- Joins one eye of a hydraulic lifting cylinder to a pair of lugs; the same pin serves at both ends of the cylinder.
- Lugs: 8 mm thick, 40 mm apart inside, with reamed 20 mm holes. Datum is the outer face of the first lug.
- Cylinder eye: 38 mm wide, centred between the lugs.
- Load: 5 kN in normal lifting, 6.5 kN at the relief valve, always across the pin; the eye swings by a few degrees at most.
- Retained by a 34 mm washer with an 11 mm hole and an M10 screw at the far side; must come out for service from one side.
- Outdoors, in rain and mud.
- 60 a year.

Bending governs, not shear. At 6.5 kN, half the load acts about 14.5 mm from the middle of the lug to that of the half eye: 47 N m on a 20 mm section, less the thread in its end, is 64 MPa. C45 bar carries that easily, turned in one piece and zinc plated.

The shank is 19.95 mm, a sliding fit in the reamed holes. A 30 mm head, 6 mm thick, stops it at the first lug. The shank is 56.5 mm long, half a millimetre more than the lugs measure outside, so the washer clamps on the pin's end and doesn't squeeze the lugs together. The end has an M10 thread 20 mm deep. It reaches past the second shear plane, where 234 mm² remain and see only 14 MPa. A 1 mm chamfer leads the pin in.

The pin turns freely in its holes, and the M10 screw takes about 45 N m to tighten. A plain round head would leave nothing to hold the pin by, so the head has two flats, 27 mm across, for a spanner. Beside them, 3.5 mm of its rim still bears on the lug.

CAD program (CadQuery, mm):

```python
"""Cylinder pin."""

from math import radians, tan
import cadquery as cq

PITCH = {3: 0.5, 4: 0.7, 5: 0.8, 6: 1, 8: 1.25, 10: 1.5, 12: 1.75}
DRILL_POINT = tan(radians(31))  # depth over radius, at 118 degrees
LUG_T = 8
PIN_D, PIN_HEAD, PIN_TAP = 20, 6, (10, 20)
PIN_FLATS = 27  # across the head; a spanner holds the pin while its screw is turned
POLE = (40, 40, 4)


def core_depth(size, depth):
    return depth + 3 * PITCH[size]


def blind_thread(top, size, depth):
    """A tapped hole, its core drilled three pitches deeper."""
    core = round(size - PITCH[size], 1)
    end = top - core_depth(size, depth)
    return [
        (0, end - core / 2 * DRILL_POINT),
        (core, end),
        (core, top - depth),
        (size, top - depth),
        (size, top),
    ]


def half_section(outside, bore):
    """The face that a lathe profile and its bore enclose."""
    inside = [(0, outside[0][1]), *bore]
    points = [(d / 2, z) for d, z in [*outside, *inside[::-1]]]
    return cq.Workplane("XZ").polyline(points).close()


def pin_profile(d, length):
    """The head lies below z = 0; the end is tapped for a keeper screw."""
    head = round(d) + 10
    return [(head - 2, -PIN_HEAD), (head, 1 - PIN_HEAD), (head, 0), (d, 0), (d, length - 1), (d - 2, length)]


CYLINDER_PIN = pin_profile(PIN_D - 0.05, POLE[0] + 2 * LUG_T + 0.5)
profile = CYLINDER_PIN

bolt = half_section(profile, blind_thread(profile[-1][1], *PIN_TAP)).revolve(360, (0, 0), (0, 1))
# The flats cut the head only; the shank lies between them
bolt = bolt.intersect(cq.Workplane("XY").box(PIN_FLATS, 100, 200))

result = bolt
```
